- The front ring of a robot's wrist. It holds the shaft seal that keeps dust out of the tool axis's reducer.
- Datum: the wrist's front face, 130 in diameter, with a pocket of 111 bore in its middle.
- In the pocket lies the reducer. Its screw heads, on a 102 circle, end 2 mm behind the face. Its 92 mm nose ends 1 mm behind it.
- A ground ring of 85 diameter turns in the centre and ends 14 mm ahead of the face. A tool flange of 84 follows it.
- Round the pocket, on a 120 circle, are six holes for M4 screws. Two are tapped. The other four, on the side of the zero notch, lead through the wrist's head, which carries reducer and motor, to threads in the wrist behind it, so their screws hold the head too.
- Seal: 85 x 100 x 9, to run on the ground ring.
- The tool axis's zero is set with a 5 mm gauge key between this ring and the flange. The floor of the flange's notch lies 27 mm ahead of the face.
- Spatter and dust, IP54. 300 a year.

The seal has to be concentric with the ground ring, so its seat and the locating spigot are turned on one part. 6061 bar machines cleanly and is light at the end of the arm.

A spigot of 110.92, only 1.5 long, centres the nose in the 111 pocket and stops 0.5 mm short of the reducer's screw heads. The seal seat is 100 in diameter and starts 3 mm ahead of the face. The seal then lies from 3 to 12, fully on the ground ring. A shoulder behind it, 3.5 mm wide, stops it when pressed in. The shoulder's bore runs on through the spigot and over the last 0.5 mm of the reducer's nose, which is 92. A bore of 92 would leave no clearance there, and the ring could jam before it seats, so the bore is 93 and clears the nose by 0.5 mm all round.

The ring is 18 long, so it reaches 4 mm past the joint between ground ring and flange and shields the seal. Outside it keeps the wrist's 130.

Six M4 screws on a 120 circle hold it, their heads sunk 5 mm. A 3 mm deep notch in the front takes the gauge key. Its floor lies 15 mm ahead of the face and the flange's 27, so the key needs a step of 12 mm. The outside is painted.

CAD program (build123d, mm):

```python
"""Wrist nose."""

import math
from collections import namedtuple
from build123d import *

STOCK = 3  # how far a cut runs out past the face
LEAD = 0.5  # chamfer at the mouth of a seat
SLIP = 0.04  # off a pilot that slides into its seat
CLEAR = {3: 3.4, 4: 4.5, 5: 5.5, 6: 6.6, 8: 9, 10: 11, 12: 13.5, 16: 18}
Reducer = namedtuple("Reducer", "outer flange circle count screw spigot spigot_h nose nose_h ring face ring_circle ring_count ring_screw shaft hollow ratio")
WAVE_25 = Reducer(110, 14, 102, 12, 4, 92, 9, 92, 19, 85, 34, 70, 8, 4, 38, 29, 30)
WAY = {s + a: Vector(*[(1 if s == "+" else -1) * (a == b) for b in "XYZ"]) for s in "+-" for a in "XYZ"}


def spot(side, level, at=(0, 0)):
    k = "XYZ".index(side[1])
    return Vector(*at[:k], level, *at[k:2])


def on(side, level, at=(0, 0)):
    return Plane(spot(side, level, at), x_dir=spot(side, 0, (1, 0)), z_dir=WAY[side])


def polar(r, angle, at=(0, 0)):
    return at[0] + r * math.cos(math.radians(angle)), at[1] + r * math.sin(math.radians(angle))


def ring(d, count, at=(0, 0), start=None):
    """Points on a bolt circle."""
    return [polar(d / 2, (180 / count if start is None else start) + 360 * k / count, at) for k in range(count)]


def slot(a, b, width):
    return [(*a, width / 2), (*b, width / 2)]


def arcs(outline):
    """Each circle with the angles at which the outline meets and leaves it."""
    out = [math.degrees(math.atan2(b[1] - a[1], b[0] - a[0]) - math.acos((a[2] - b[2]) / math.dist(a[:2], b[:2]))) for a, b in zip(outline, outline[1:] + outline)]
    return [(c, a, a + ((b - a) % 360 if c[2] >= 0 else -((a - b) % 360))) for c, a, b in zip(outline, out[-1:] + out, out)]


def sketch(outline, side="+Z", level=0):
    if len(outline) == 1:
        return Face(Wire.make_circle(outline[0][2], on(side, level, outline[0])))
    bends = [[spot(side, level, polar(c[2], t, c)) for t in (a, (a + b) / 2, b)] for c, a, b in arcs(outline)]
    edges = []
    for bend, after in zip(bends, bends[1:] + bends):
        if (bend[0] - bend[2]).length > 1e-6:
            edges.append(Edge.make_three_point_arc(*bend))
        if (bend[2] - after[0]).length > 1e-6:
            edges.append(Edge.make_line(bend[2], after[0]))
    return Face(Wire(edges))


def round_solid(profile, side="+Z", at=(0, 0)):
    """A profile of (diameter, level) or (diameter, level, corner radius), revolved about the side's axis through at."""
    points = [spot(side, p[1], (at[0] + p[0] / 2, at[1])) for p in profile]
    face = Face(Wire.make_polygon(points))
    for p, point in zip(profile, points):
        if len(p) > 2:
            face = face.fillet_2d(p[2], [face.vertices().sort_by_distance(point)[0]])
    return Solid.revolve(face, 360, Axis(spot(side, 0, at), WAY[side]))


def turned(profile, side="+Z", at=(0, 0), mode=Mode.ADD):
    add(round_solid(profile, side, at), mode=mode)


def steps(*lands):
    """The profile of a stepped shaft or bore from its lands (diameter, from, to)."""
    return [(0, lands[0][1]), *[(d, z) for d, *ends in lands for z in ends], (0, lands[-1][2])]


Cut = namedtuple("Cut", "name side level top outline kind", defaults=("face",))
Holes = namedtuple("Holes", "name side level points d depth kind through pitch frame", defaults=("drill", True, None, Location()))


def drilled(name, side, level, points, size, depth):
    return Holes(name, side, level, points, CLEAR[size], depth)


def counterbored(name, side, level, points, d, depth):
    return Holes(name, side, level, points, d, depth, "counterbore", False)


def sunk(side, level, depth):
    return level - depth if side[0] == "+" else level + depth


NOTCH_W, NOTCH_DEPTH = 5, 6
SEAL_WAY = 2.5


def zero_notch(side, level, r, angle, at=(0, 0), depth=NOTCH_DEPTH):
    """One of two notches across a joint: a gauge key drops into both when the axis stands at zero."""
    return Cut("zero notch", side, sunk(side, level, depth), level, slot(polar(r + NOTCH_W / 2, angle, at), polar(r + 14, angle, at), NOTCH_W))


def machine(features):
    """Takes the features out of the piece that is being built."""
    faces, seats, drills = [], [], []
    for f in features:
        out = 1 if f.side[0] == "+" else -1
        if isinstance(f, Holes):
            core = [(f.d - f.pitch, f.level - out * (f.depth + 3 * f.pitch), f.level - out * f.depth)] if f.kind == "tap" and not f.through else []
            drills += [f.frame * round_solid(steps(*core, (f.d, f.level - out * f.depth, f.level + out)), f.side, at) for at in f.points]
        elif f.kind == "groove":
            inner, outer = (2 * f.outline[0][2] + way * SEAL_WAY for way in (-1, 1))
            seats.append(round_solid([(inner, f.level), (outer, f.level), (outer, f.top + out), (inner, f.top + out)], f.side, f.outline[0]))
        elif f.kind in ("seat", "mouth"):
            d = 2 * f.outline[0][2]
            seats.append(round_solid([(0, f.level), (d, f.level), (d, f.top - out * LEAD), (d + 4 * LEAD, f.top + out * LEAD), (0, f.top + out * LEAD)], f.side, f.outline[0]))
        else:
            faces.append(Solid.extrude(sketch(f.outline, f.side, f.level), WAY[f.side] * (abs(f.top - f.level) + STOCK)))
    for tools in (faces, seats, drills):
        if tools:
            add(tools, mode=Mode.SUBTRACT)


WRIST_D = 130
NOSE_SCREWS = ring(120, 6)
NOSE_L = 18
SEAL_D = 100
NOSE_BORE = WAVE_25.nose + 1  # clears the end of the reducer's nose
NOSE = [(NOSE_BORE, -1.5), (WAVE_25.outer + 1 - 2 * SLIP, -1.5), (WAVE_25.outer + 1 - 2 * SLIP, 0), (WRIST_D, 0), (WRIST_D, NOSE_L - 0.5), (WRIST_D - 1, NOSE_L), (SEAL_D + 2, NOSE_L), (SEAL_D, NOSE_L - 1), (SEAL_D, 3), (NOSE_BORE, 3)]
NOSE_GRIP = 13
NOSE_HOLES = [counterbored("screw heads", "+Z", NOSE_L, NOSE_SCREWS, 7.5, NOSE_L - NOSE_GRIP), drilled("screws", "+Z", NOSE_GRIP, NOSE_SCREWS, 4, NOSE_GRIP), zero_notch("+Z", NOSE_L, SEAL_D / 2 + 3, 180, depth=3)]

with BuildPart() as nose:
    turned(NOSE)
    machine(NOSE_HOLES)

result = nose.part
```
